- Middle of a three-part servo case, 39.8 × 19.8 mm, 22.3 mm between rims. It carries motor, potentiometer and gear pins.
- Datum: output axis, lower rim. All axes lie on the centreline; the case runs from -10 to +29.8 mm.
- Output, at 0: potentiometer, 13 mm, seats from below at 16.2 mm up, with a 5 × 4 mm collar and a 1.5 mm peg at -5.4. A bush of 5 mm bore sits 21.8 to 24.3 mm up.
- Long pin, 1.5 mm, at 11: lower end 15.2 mm up.
- Short pin, 1.2 mm, at 20: lower end 20.7 mm up.
- Motor, 17 mm, at 19.4: front face 14.6 mm up; pinion tip at 19.4. Two M1.6 screws, 11.4 mm apart.
- First gear, 14.5 mm across, at 11: underside 18 mm up.
- Second gear, 14.8 mm across, at 20: underside 19.6 mm up, hollowed 8.2 × 4.1 mm from below.
- Output gear, 17.3 mm across, at 0: underside 21.9 mm up.
- Control board, 17.6 × 16.8 × 1 mm, below the potentiometer: upper face 4 mm up.
- Retainer under the potentiometer: seats 10.2 mm up, on two 2.2 mm screws at 7.7, 12.4 mm apart.
- Top cover: two 1.65 mm sockets at 15.5, 16.4 mm apart.
- Four 2 mm case screws, 35.4 × 15.4 mm.
- Stall loads: bush 100 N, long pin 100 N, shared with the top cover.
- Grease, motor heat. 2,000 a year.

Gear centres hold best when one piece carries them all, so a single deck across the case takes the bush, both pins, the motor and the potentiometer. It is moulded in glass-filled nylon, which stands grease and motor heat. Walls and deck are mostly 1.2 mm, with 0.5° of draft on the deep sides. Corners between walls and floors are rounded inside.

Bay and motor pocket open downward, the gear tray upward. The deck steps down over the motor.

The short pin stands only 0.6 mm from the motor's axis, right above the pinion. A hood therefore covers the pinion and carries the pin on a boss; its side is cut open where the first gear meshes.

The bush sits on a 7.2 mm tower, which four 1 mm ribs tie to the side walls and screw posts against its 100 N. Pin seats are blind and 0.01 mm tight. Two pegs on top align the top cover.

The part in CadQuery (millimetres):

```python
"""Middle case. The origin is midway along and across the case, 4.2 mm below its lower rim; the output axis is at x = -9.9."""

import math
import cadquery as cq

CASE_L = 39.8
CASE_W = 19.8
CASE_R = 1.5
LOWER_SEAM = 4.2
UPPER_SEAM = 26.5
WALL, RIB = 1.2, 1
CORNER_R = WALL / 2  # inside, where walls and floors meet
DRAFT, DEEP_DRAFT = 1, 0.5
OUTPUT_X = 10 - CASE_L / 2
SCREW_PITCH, POST_R = (35.4, 15.4), 2
CASE_HOLE = 2.2
DECK_UNDER, MOTOR_SEAT, MOTOR_STEP_D = 20.4, 18.8, 16.4  # the deck steps down over the motor
DECK_TOP, MOTOR_DECK = DECK_UNDER + WALL, MOTOR_SEAT + WALL
BAY_END_X = 2.5
TONGUE_H = 1
TONGUE_PLAY = 0.05
UPPER_TONGUE_X, UPPER_TONGUE_L = -1, 7
LOCATORS = [(5.6, s * 8.2) for s in (-1, 1)]  # two pegs that keep the top cover's bearing seats in line
LOCATOR_D = 1.5
LOCATOR_H = 2
LOCATOR_BOSS_D = 3
STAGES = [(0.3, 9, 47, 20, 0.35, 0.08), (0.3, 12, 48, 20, 0.35, 0.06), (0.4, 10, 35, 25, 0.2, 0.04), (0.55, 10, 30, 25, 0.2, 0.04)]
CENTRES = [m * (small + large) / 2 for m, small, large, *_ in STAGES]
PIN1_X = OUTPUT_X + CENTRES[3]
PIN2_X = PIN1_X + CENTRES[2]
MOTOR_X = PIN1_X + CENTRES[0]
PIN1_D, PIN1_L, PIN2_D, PIN2_L, PIN_TOP = 1.5, 17.5, 1.2, 12, 36.9
PIN_GRIP = 0.01
PIN_LEAD = 0.2
PIN_BOSS_D = 4
END_PLAY = 0.1
WHEEL_GAP = 0.6  # between wheels that pass over each other; 0.3 is left when all end play is used up
FIRST_FACE = 1
SECOND_FACE = 1.7
FIRST_Z = 22.2
SECOND_Z = FIRST_Z + FIRST_FACE + WHEEL_GAP
OUTPUT_Z = SECOND_Z + SECOND_FACE + WHEEL_GAP
SECOND_CUP = (8.2, 4.1)
OUTPUT_ROOM_D = 17.8
BUSH_BORE = 5
BUSH_L = 2.5
BUSH_Z = OUTPUT_Z - END_PLAY
BUSH_GRIP = 0.04
TOWER_D = 7.2  # the boss under the output gear
TOWER_RIBS, TOWER_RIB_L = (90, 135, 225, 270), 9  # to the side walls and screw posts
KEY_Z = OUTPUT_Z + BUSH_L
MOTOR_D = 17
MOTOR_EDGE = 0.4  # the can's chamfer, which clears a corner of that radius in its pocket
MOTOR_SCREW_PITCH = 11.4
MOTOR_SCREW_HOLE = 1.8
WELL_D, WELL_TOP, WINDOW_R = 5.1, 24, 7.5  # the pinion's well, open toward the first gear
POT_H = 6
POT_COLLAR = (5, 4)
POT_SHAFT = 3
POT_PEG_D, POT_PEG_R, POT_GRIP = 1.5, 5.4, 0.04  # collar and peg are pressed into the deck
POT_BACK = DECK_UNDER - POT_H
RETAINER_X = -2.2
RETAINER_PITCH = 12.4
RETAINER_W = 4.4
RETAINER_POSTS = [(RETAINER_X, s * RETAINER_PITCH / 2) for s in (-1, 1)]
RETAINER_PILOT = 1.75
BOARD_T = 1
BOARD_Z = 7.2
LEDGE_X = -12.5
LEDGE_REACH = 1.3
CORNERS = [(sx * SCREW_PITCH[0] / 2, sy * SCREW_PITCH[1] / 2) for sx in (-1, 1) for sy in (-1, 1)]
INNER_L, INNER_W = CASE_L - 2 * WALL, CASE_W - 2 * WALL
DIVIDER_X = MOTOR_X - MOTOR_D / 2 - WALL
LEDGE_TIP_X = DIVIDER_X - LEDGE_REACH - RIB / 2


def slope(degrees):
    return math.tan(math.radians(degrees))


def down(body, z):
    """A body that stands on z = 0, turned over to hang from the given height."""
    return body.rotate((0, 0, 0), (1, 0, 0), 180).translate((0, 0, z))


def discs(z, d, *places):
    return cq.Workplane("XY", origin=(0, 0, z)).pushPoints(places).circle(d / 2)


def oblongs(z, length, width, *places):
    return cq.Workplane("XY", origin=(0, 0, z)).pushPoints(places).rect(length, width)


def screw_posts(depth):
    """The four screw posts in a room, thicker toward its floor."""
    grown = POST_R + depth * slope(DEEP_DRAFT)
    side = 2 * POST_R + 2 * grown
    profile = cq.Sketch().rect(side, side).vertices().fillet(grown)
    places = [(x + math.copysign(POST_R, x), y + math.copysign(POST_R, y)) for x, y in CORNERS]
    posts = cq.Workplane("XY").pushPoints(places).placeSketch(profile).extrude(depth, taper=DEEP_DRAFT)
    return down(posts, depth)


def hollow(room, depth):
    """A drafted room whose walls and floor meet in round corners."""

    def is_sharp(edge):
        # the posts' round sides run smoothly into their flat ones, level with the screws
        c = edge.Center()
        return abs(abs(c.x) - SCREW_PITCH[0] / 2) > 1e-3 and abs(abs(c.y) - SCREW_PITCH[1] / 2) > 1e-3

    return room.edges().filter(lambda e: e.Center().z > depth / 4 and is_sharp(e)).fillet(CORNER_R)


def pin_hole(x, d, mouth, floor):
    """A blind seat for a gear pin, with its lead-in."""
    lead = mouth + math.copysign(PIN_LEAD, floor - mouth)
    return (
        cq.Workplane("XZ")
        .polyline([(x, mouth), (x + d / 2 + PIN_LEAD, mouth), (x + d / 2, lead), (x + d / 2, floor), (x, floor)])
        .close()
        .revolve(360, (x, 0), (x, 1))
    )


height = UPPER_SEAM - LOWER_SEAM
lean = height * slope(DEEP_DRAFT)
pocket_d = MOTOR_D + 0.1 + 2 * (MOTOR_SEAT - LOWER_SEAM) * slope(DEEP_DRAFT)
outline = cq.Sketch().rect(CASE_L, CASE_W).vertices().fillet(CASE_R)
case = cq.Workplane("XY", origin=(0, 0, LOWER_SEAM)).placeSketch(outline).extrude(height, taper=DEEP_DRAFT)

# From below: the motor's pocket, and the bay for potentiometer and board
pocket = discs(LOWER_SEAM, pocket_d, (MOTOR_X, 0)).extrude(MOTOR_SEAT - LOWER_SEAM, taper=DEEP_DRAFT)
case = case.cut(pocket.faces(">Z").edges().fillet(MOTOR_EDGE))
depth = DECK_UNDER - LOWER_SEAM
divider_r = pocket_d / 2 + RIB
bay = (
    oblongs(0, BAY_END_X + INNER_L / 2, INNER_W, ((BAY_END_X - INNER_L / 2) / 2, 0))
    .extrude(depth, taper=DEEP_DRAFT)
    .cut(screw_posts(depth))
    .cut(cq.Workplane(obj=cq.Solid.makeCone(divider_r, divider_r + depth * slope(DEEP_DRAFT), depth, pnt=cq.Vector(MOTOR_X, 0, 0))))
)
case = case.cut(hollow(bay, depth).translate((0, 0, LOWER_SEAM)))

# Three ledges for the board, and the posts for the retainer's screws
ledge = DECK_UNDER - BOARD_Z - BOARD_T
side_ledges = oblongs(0, WALL, LEDGE_REACH + RIB, *[(LEDGE_X, s * (INNER_W - LEDGE_REACH + RIB / 2) / 2) for s in (-1, 1)])
end_ledge = oblongs(0, LEDGE_REACH + RIB, WALL, (LEDGE_TIP_X + (LEDGE_REACH + RIB) / 2, 0))
case = case.union(down(side_ledges.extrude(ledge, taper=DEEP_DRAFT), DECK_UNDER))
case = case.union(down(end_ledge.extrude(ledge, taper=DEEP_DRAFT), DECK_UNDER))
post_y, post_end = RETAINER_PITCH / 2, (INNER_W + WALL) / 2
posts = (
    cq.Workplane("XY")
    .moveTo(RETAINER_X - RETAINER_W / 2, post_y)
    .threePointArc((RETAINER_X, post_y - RETAINER_W / 2), (RETAINER_X + RETAINER_W / 2, post_y))
    .lineTo(RETAINER_X + RETAINER_W / 2, post_end)
    .lineTo(RETAINER_X - RETAINER_W / 2, post_end)
    .close()
    .extrude(POT_H, taper=DRAFT)
    .mirror("XZ", union=True)
)
case = case.union(down(posts, DECK_UNDER))
case = case.cut(discs(POT_BACK, RETAINER_PILOT, *RETAINER_POSTS).extrude(POT_H, taper=DEEP_DRAFT))

# From above: the gear tray, with its step over the motor and room for the output gear
depth = UPPER_SEAM - DECK_TOP
tray = oblongs(0, INNER_L - 2 * lean, INNER_W - 2 * lean, (0, 0)).extrude(depth, taper=DEEP_DRAFT).cut(screw_posts(depth))
case = case.cut(down(hollow(tray, depth), UPPER_SEAM))
step = discs(0, MOTOR_STEP_D, (MOTOR_X, 0)).extrude(DECK_TOP + CORNER_R - MOTOR_DECK, taper=DRAFT)
case = case.cut(down(step.faces(">Z").edges().fillet(CORNER_R), DECK_TOP + CORNER_R))
case = case.cut(discs(OUTPUT_Z - WHEEL_GAP, OUTPUT_ROOM_D, (OUTPUT_X, 0)).extrude(height))

# Two pegs and two tongues for the top cover
case = case.union(discs(MOTOR_DECK, LOCATOR_BOSS_D, *LOCATORS).extrude(UPPER_SEAM - MOTOR_DECK, taper=DEEP_DRAFT))
case = case.union(discs(UPPER_SEAM, LOCATOR_D, *LOCATORS).extrude(LOCATOR_H).faces(">Z").edges().chamfer(0.3))
edge = INNER_W / 2 - TONGUE_PLAY
tongues = oblongs(DECK_TOP, UPPER_TONGUE_L, RIB, *[(UPPER_TONGUE_X, s * (edge - RIB / 2)) for s in (-1, 1)])
case = case.union(tongues.extrude(UPPER_SEAM - DECK_TOP + TONGUE_H, taper=DEEP_DRAFT))

# Tower for the output's bush, with the potentiometer's seat and peg hole
case = case.union(discs(DECK_TOP, TOWER_D, (OUTPUT_X, 0)).extrude(BUSH_Z - DECK_TOP, taper=DRAFT))
spigot = discs(BUSH_Z, BUSH_BORE + BUSH_GRIP, (OUTPUT_X, 0)).extrude(BUSH_L - END_PLAY)
case = case.union(spigot.faces(">Z").edges().chamfer(0.3))
for angle in TOWER_RIBS:
    rib = (
        cq.Workplane("XY", origin=(OUTPUT_X, 0, DECK_TOP))
        .transformed(rotate=(0, 0, angle))
        .rect(TOWER_RIB_L, RIB, centered=(False, True))
        .extrude(OUTPUT_Z - WHEEL_GAP - DECK_TOP, taper=DEEP_DRAFT)
    )
    case = case.union(rib)
case = case.cut(discs(DECK_UNDER, POT_COLLAR[0] - POT_GRIP, (OUTPUT_X, 0)).extrude(POT_COLLAR[1] + 0.3))
case = case.cut(discs(DECK_UNDER, POT_SHAFT + 0.4, (OUTPUT_X, 0)).extrude(KEY_Z - DECK_UNDER, taper=DEEP_DRAFT))
case = case.cut(discs(DECK_UNDER, POT_PEG_D - POT_GRIP, (OUTPUT_X - POT_PEG_R, 0)).extrude(WALL))

# Hood over the pinion, which carries the second gear's pin, and the long pin's boss
first, second = FIRST_Z - END_PLAY, SECOND_Z + SECOND_CUP[1] - END_PLAY
case = case.union(discs(MOTOR_DECK, WELL_D + 2 * RIB, (MOTOR_X, 0)).extrude(WELL_TOP + RIB - MOTOR_DECK, taper=DRAFT))
case = case.union(discs(WELL_TOP + RIB, PIN_BOSS_D, (PIN2_X, 0)).extrude(second - WELL_TOP - RIB, taper=DRAFT))
case = case.cut(discs(MOTOR_SEAT, WELL_D, (MOTOR_X, 0)).extrude(WELL_TOP - MOTOR_SEAT, taper=DEEP_DRAFT))
window = cq.Solid.makeCone(
    WINDOW_R, WINDOW_R + (second - DECK_TOP) * slope(DEEP_DRAFT), second - DECK_TOP, pnt=cq.Vector(PIN1_X, 0, DECK_TOP)
)
case = case.cut(cq.Workplane(obj=window))
case = case.union(discs(MOTOR_DECK, PIN_BOSS_D, (PIN1_X, 0)).extrude(first - MOTOR_DECK, taper=DRAFT))
case = case.cut(pin_hole(PIN1_X, PIN1_D - PIN_GRIP, first, PIN_TOP - PIN1_L))
case = case.cut(pin_hole(PIN2_X, PIN2_D - PIN_GRIP, second, PIN_TOP - PIN2_L))
case = case.cut(discs(MOTOR_SEAT, MOTOR_SCREW_HOLE, *[(MOTOR_X, s * MOTOR_SCREW_PITCH / 2) for s in (-1, 1)]).extrude(WALL))

# Screw holes, cored from both ends
cores = discs(0, CASE_HOLE + lean / 2, *CORNERS).extrude(height / 2, taper=DEEP_DRAFT)
case = case.cut(cores.translate((0, 0, LOWER_SEAM))).cut(down(cores, UPPER_SEAM))

result = case
```
